- Ten a year, for the lower ends of folding sensor legs on a deep-sea vehicle.
- Datum: the joint plane with the leg's neck, distances downward.
- Neck outline at the joint: streamlined, 207 mm long and 100 mm thick, with 48 mm nose radius, 25 mm tail radius and 260 mm flanks. It has a socket 15 mm deep, its wall 6 mm inside the outline.
- A magnetometer, 50 mm across, hangs from the neck to 140 mm below the joint. Its axis is 77 mm behind the leading edge.
- The stowed leg's trailing edge rests on a 40 mm rubber buffer, 55 mm below the joint, with up to 774 N.
- A snag loads the end with up to 678 N, rearward.
- The opening of the leg's well leaves 310 mm below the joint.
- Sea water to 61 MPa. It must flood and drain; the neck vents upward. No metal.

At 61 MPa any closed void would be crushed, so the cap is printed solid. ASA is not metal, and at about 1.07 g/cm³ it weighs almost nothing in water. Ten a year would not pay for a mould.

The cap is 265 mm long, 45 mm short of the end of the well's opening. It keeps the neck's outline for 145 mm, past the sensor and the buffer's contact, then rounds off over the last 120 mm. About 25 mm of plastic stands on each side of the sensor.

A spigot 14 mm high enters the neck's socket with 0.3 mm all round for adhesive. The sensor has a 50.6 mm bore. If its straight part ended level with the sensor, only 0.3 mm would be left between the sensor's edge and the cone. The lengths of sensor, neck and cap can vary by more, and the sensor would then hold the cap off its joint, so the straight part runs 2 mm deeper and leaves 2.3 mm. Below it the bore narrows by a cone to a 6 mm hole through the tip. Water enters and drains there while air leaves by the neck, and the cone leaves no ledge to hold water. Printed standing on its spigot, the cap has the cone as a self-supporting roof, slightly steeper than 45°. The shoulder round the spigot, 6.3 mm wide and 14 mm over the bed, needs support.

The part in FreeCAD (millimetres):

```python
"""Tip cap. It floods and drains through its tip, and the air leaves through the neck.

z points up, with the joint plane at z = -2170 and the tip at -2435; x points forward, with the leading edge at x = 115.
"""

import math
import FreeCAD as App
import Part
from FreeCAD import Vector

BULB_FOIL = (50, 48, 25, 260, 38)
CAP_Z = -2170
TIP_Z = -2435
MAGNETOMETER = (50, 200)
DRAIN = 6


def sin(degrees):
    return math.sin(math.radians(degrees))


def cos(degrees):
    return math.cos(math.radians(degrees))


def foil_arcs(section, inset=0.0):
    """The whole outline from nose to tail and back, as three points for each arc."""
    half, nose, tail, flank, thickest = section
    pole = Vector(thickest, half - flank, 0)
    ends = []
    for radius, way in ((nose, 1), (tail, -1)):
        centre = Vector(thickest + way * math.sqrt((flank - radius) ** 2 - (flank - half) ** 2), 0, 0)
        ends.append((centre + Vector(way * (radius - inset), 0, 0), centre + (centre - pole).normalize() * (radius - inset)))
    (front, a), (back, b) = ends
    top, low = Vector(thickest, half - inset, 0), lambda p: Vector(p.x, -p.y, 0)
    return [(low(a), front, a), (a, top, b), (b, back, low(b)), (low(b), low(top), low(a))]


def foil(section, inset=0.0):
    return Part.Wire([Part.Arc(*arc).toShape() for arc in foil_arcs(section, inset)])


CAP_SPIGOT = 14
CAP_ROUND = 120
SENSOR_X = BULB_FOIL[4]
SENSOR_TOP = CAP_Z + 60
SENSOR_ROOM = 2                                # under the sensor, as the lengths of sensor, neck and cap vary

start = TIP_Z + CAP_ROUND
sections = []
for turn in range(0, 80, 6):
    section = foil(tuple(size * cos(turn) for size in BULB_FOIL))
    sections.append(section.translated(Vector(60 * (1 - cos(turn)), 0, start - CAP_ROUND * sin(turn) / sin(78))))
tip = Part.makeLoft(sections, True, False, False, 8)

body = Part.Face(foil(BULB_FOIL)).translated(Vector(0, 0, start)).extrude(Vector(0, 0, CAP_Z - start))
spigot = Part.Face(foil(BULB_FOIL, 6.3)).translated(Vector(0, 0, CAP_Z)).extrude(Vector(0, 0, CAP_SPIGOT))
cap = body.multiFuse([tip, spigot]).removeSplitter()

r, depth = MAGNETOMETER[0] / 2 + 0.3, CAP_Z + CAP_SPIGOT - SENSOR_TOP + MAGNETOMETER[1] + SENSOR_ROOM
bottom = CAP_Z + CAP_SPIGOT - depth
room = Part.makeCylinder(r, depth + 1, Vector(SENSOR_X, 0, bottom))
funnel = Part.makeCone(DRAIN / 2, r, r, Vector(SENSOR_X, 0, bottom - r))
drain = Part.makeCylinder(DRAIN / 2, bottom - r - (TIP_Z - 16), Vector(SENSOR_X, 0, TIP_Z - 16))
cap = cap.cut(room).cut(funnel).cut(drain).removeSplitter()

result = cap
Part.show(result)
```
